Caps of 20 x 13 mm shuffle clockwise round the wall of a vibrating bowl. This part lifts them from the floor onto the start of a track; any that don't fit the track should fall back on the floor.

Heights are from the face under the bowl, angles anticlockwise from above. The wall is 390 mm inside. The floor is a dome of 600 mm radius with its crown at 50 mm, and can be notched to suit you. The track starts at 13°. It is 32 mm wide and banked 8° down toward the wall, where its face is 41.3 mm high. Rejected caps come in through the wall from 163° to 109°, over a sill 27 mm high at the first angle and 25 at the second; they must not meet a step up. Separate sheets will shut any gap that is left under the part's inner edge and end.

Up to 5 kg of caps may lie on it, at 88 Hz, in dry air. Make 200 a year without dies.

The ramp has to climb and take up the track's 8° bank at once. A cone of 8° does both if its apex stands off the bowl's axis, here by 84 mm toward 0°. It is also a shape that flat sheet can be rolled to, so 2 mm 304 is laser cut and rolled, with no die.

The tip lies at 160° and radius 188 mm, level with the dome. From there the outer edge rises 22.6 mm to 13°, never steeper than 3.5°, and meets the track within about 0.1 mm. It climbs slowly at first: at 109° it is 24.3 mm high at the wall, still below the sill, so rejects step down onto it.

The width grows from 7 mm at the tip to 43 at 90° and 60 at the end. The track takes the outer 32 mm of that. Whatever rides on the inner 28 mm runs off the end and drops to the floor. The nose is rounded to 3 mm, and the ramp is lined once welded. The sill gets the same 1 mm lining, so the step down stays.

The end at 160° is level with the dome only at its inner corner. At the wall it stands 1.4 mm above the dome, a step up on which caps that come round can catch. So once the ramp is welded in, weld is built up on the floor in front of the end, from nothing at the inner corner to 1.4 mm at the wall, and dressed to a slope 30 mm long. That is less than 3° steep. It is done before the track is fitted, whose first turn passes over the place.

CAD program (FreeCAD, mm):

```python
"""Entry ramp. It rises out of the floor and leads onto the track.

The origin lies on the bowl's axis, 252 below the face under the bowl.
"""

import math
import FreeCAD as App
import Part
from FreeCAD import Vector

BOWL_R = 195
SHEET_T = 2
BUTT_GAP = 0.04  # degrees left open for the weld at the end of a rolled cone
TRACK_BANK = 8
TRACK_START = 13 + 2 * 360
RAMP_APEX = Vector(84, 0, 309.5)
RAMP_TIP, RAMP_WAIST, RAMP_CORNER_R = (188, 160), (152, 90), 135
RAMP_NOSE_R = 3
TRAY_R = 301


def sin(angle):
    return math.sin(math.radians(angle))


def cos(angle):
    return math.cos(math.radians(angle))


def tan(angle):
    return math.tan(math.radians(angle))


def polar(radius, angle, z=0):
    return Vector(radius * cos(angle), radius * sin(angle), z)


def arc(radius, start, end):
    return Part.Arc(polar(radius, start), polar(radius, (start + end) / 2), polar(radius, end))


def places(curve, count, crowding=1):
    """Points along a curve, closer together towards its end if crowding is above 1."""
    first, last = curve.FirstParameter, curve.LastParameter
    return [curve.value(first + (last - first) * (1 - (1 - i / count) ** crowding)) for i in range(count + 1)]


def section(sides, apex, slope, height):
    """The outline at a height, where its edges stand square to the cone."""
    edges = []
    for side in sides:
        points, parameters = [], [0.0]
        for place in side:
            outward = place - Vector(apex.x, apex.y, 0)
            distance = outward.Length
            rise = height - (apex.z - distance * tan(slope))
            points.append(Vector(place.x, place.y, height) + outward * (rise * tan(slope) / distance))
        for a, b in zip(side, side[1:]):
            parameters.append(parameters[-1] + (b - a).Length)
        curve = Part.BSplineCurve()
        curve.interpolate(Points=points, Parameters=parameters)
        edges.append(curve.toShape())
    return Part.Wire(edges)


def cone_sheet(apex, slope, sides):
    """A conical sheet with square edges, whose upper face falls from the apex and covers the plan."""
    drop = TRAY_R * tan(slope)
    cone = Part.makeCone(TRAY_R, TRAY_R / 10, 0.9 * drop, apex - Vector(0, 0, drop))
    sheet = cone.cut(cone.translated(Vector(0, 0, -SHEET_T / cos(slope))))
    low = section(sides, apex, slope, apex.z - drop - SHEET_T)
    high = section(sides, apex, slope, apex.z)
    return sheet.common(Part.makeLoft([low, high], True, True))


RAMP_END = TRACK_START % 360
RAMP_EDGE = (RAMP_TIP, RAMP_WAIST, (RAMP_CORNER_R, RAMP_END + BUTT_GAP))

tip, waist, corner = [polar(*place) for place in RAMP_EDGE]
circle = Part.Circle(corner, waist, tip)
center, radius = circle.Center, circle.Radius

# The nose is rounded between the inner edge and the radial end at the tip
along = polar(1, RAMP_TIP[1])
across = polar(1, RAMP_TIP[1] - 90)
reach = center.dot(along) + math.sqrt((radius + RAMP_NOSE_R) ** 2 - (RAMP_NOSE_R - center.dot(across)) ** 2)
nose_center = along * reach + across * RAMP_NOSE_R
nose_start = center + (nose_center - center) * (radius / (radius + RAMP_NOSE_R))
nose_end = along * reach
to_tip = (nose_start - nose_center) + (nose_end - nose_center)
nose_middle = nose_center + to_tip * (RAMP_NOSE_R / to_tip.Length)

inner = Part.Arc(corner, waist, nose_start)
nose = Part.Arc(nose_start, nose_middle, nose_end)
outer = arc(BOWL_R, RAMP_TIP[1], RAMP_EDGE[-1][1])
outer_tip = polar(BOWL_R, RAMP_TIP[1])  # 1.4 above the dome; weld on the floor, dressed to a slope, leads up to it
outer_corner = polar(BOWL_R, RAMP_EDGE[-1][1])

plan = [
    places(inner, 80, 2) + places(nose, 24)[1:],
    places(Part.LineSegment(nose_end, outer_tip), 8),
    places(outer, 80),
    places(Part.LineSegment(outer_corner, corner), 16),
]

result = cone_sheet(RAMP_APEX, TRACK_BANK, plan)
Part.show(result)
```
